We need the large gear of a robot's swing drive. A motor pinion turns it, and it turns the hollow input of a 35:1 reducer. Heights are from the input's shoulder.

- Pinion: 28 teeth, module 2, 20°, with its axis 125 mm away. Its teeth run from 0 to 22 mm.
- Total reduction, motor to turret: about 121:1.
- Input: a 75.96 mm seat above a shoulder 110 mm across, which has six M6 threads on a 94 mm circle.
- Torque: the turret's peak is 4,900 N m, so 175 N m here with the reducer at about 80% efficiency, in both directions.
- Speed: 700 rpm, in grease.
- The gear must come off the input again for service.
- Yearly need: 600.

The ratio needs 121 / 35 = 3.46 from this pair, and 97 teeth on 28 give it at exactly 125 mm centres. The gear is 198 mm across the tips.

At peak, the teeth carry 175 / 0.097 = 1,800 N. A 20 mm face keeps that to about 100 MPa at the root and stays within the pinion's 22 mm. The blank is a plain ring without a hub, so it can be turned from a rolled ring with little waste.

It is hobbed and case-hardened 16MnCr5. A wheel this size grows in the quench, so 0.12 mm is taken off each tooth beforehand. The 76 mm bore is ground afterwards, because it centres the teeth. Six 6.6 mm holes take the M6 screws; they clamp the ring to the shoulder, carry the torque by friction, and let it come off.

The part in CadQuery (millimetres):

```python
"""Centre gear."""

import math
import cadquery as cq

EDGE = 0.5
WHEEL_BACKLASH = 0.12  # off each tooth of this wheel, which grows in the quench
CLEAR = {3: 3.4, 4: 4.5, 5: 5.5, 6: 6.6, 8: 9, 10: 11, 12: 13.5, 16: 17.5}


def half_tooth(module, count, r, backlash):
    """Half the angle that a 20 degree involute tooth takes at radius r."""
    pitch = module * count / 2
    involute = lambda at: math.tan(a := math.acos(min(1, pitch * math.cos(math.radians(20)) / at))) - a
    return (math.pi * module / 2 - backlash) / 2 / pitch + involute(pitch) - involute(r)


def teeth(m, count, width, backlash):
    """The gaps of a spur gear; a tooth stands on +x."""
    pitch = m * count / 2
    root, low = pitch - 1.25 * m, max(pitch - 0.85 * m, pitch * math.cos(math.radians(20)))
    gap = lambda r: math.pi / count - half_tooth(m, count, r, backlash)
    spot = lambda r, a: cq.Vector(r * math.cos(a), r * math.sin(a), 0)
    left, right = ([spot(r, s * gap(r)) for r in (low, pitch, pitch + 1.1 * m)] for s in (1, -1))
    toes = [spot(root, s * gap(low) * 0.3) for s in (1, -1)]
    edges = [
        cq.Edge.makeLine(toes[1], toes[0]),
        cq.Edge.makeTangentArc(toes[0], cq.Vector(0, 1, 0), left[0]),
        cq.Edge.makeThreePointArc(*left),
        cq.Edge.makeThreePointArc(left[2], spot(pitch + 1.2 * m, 0), right[2]),
        cq.Edge.makeThreePointArc(*reversed(right)),
        cq.Edge.makeTangentArc(toes[1], cq.Vector(0, -1, 0), right[0]),
    ]
    cut = cq.Solid.extrudeLinear(cq.Wire.assembleEdges(edges), [], cq.Vector(0, 0, width))
    return cq.Workplane("XY").polarArray(0, 180 / count, 360, count).eachpoint(lambda loc: cut.moved(loc))


MODULE = 2  # all spur gears
CENTRE_TEETH = 97
CENTRE_W = 20
CENTRE_BORE = 76
CENTRE_BOLTS = (6, 94, 6, 0)

count, pcd, size, start = CENTRE_BOLTS

gear = (
    cq.Workplane("XY")
    .circle(MODULE * (CENTRE_TEETH + 2) / 2)
    .circle(CENTRE_BORE / 2)
    .extrude(CENTRE_W)
    .edges("%CIRCLE")
    .chamfer(EDGE)
    .faces(">Z")
    .workplane(origin=(0, 0, CENTRE_W))
    .polarArray(pcd / 2, start, 360, count)
    .hole(CLEAR[size])
    .cut(teeth(MODULE, CENTRE_TEETH, CENTRE_W, WHEEL_BACKLASH))
)

result = gear
```
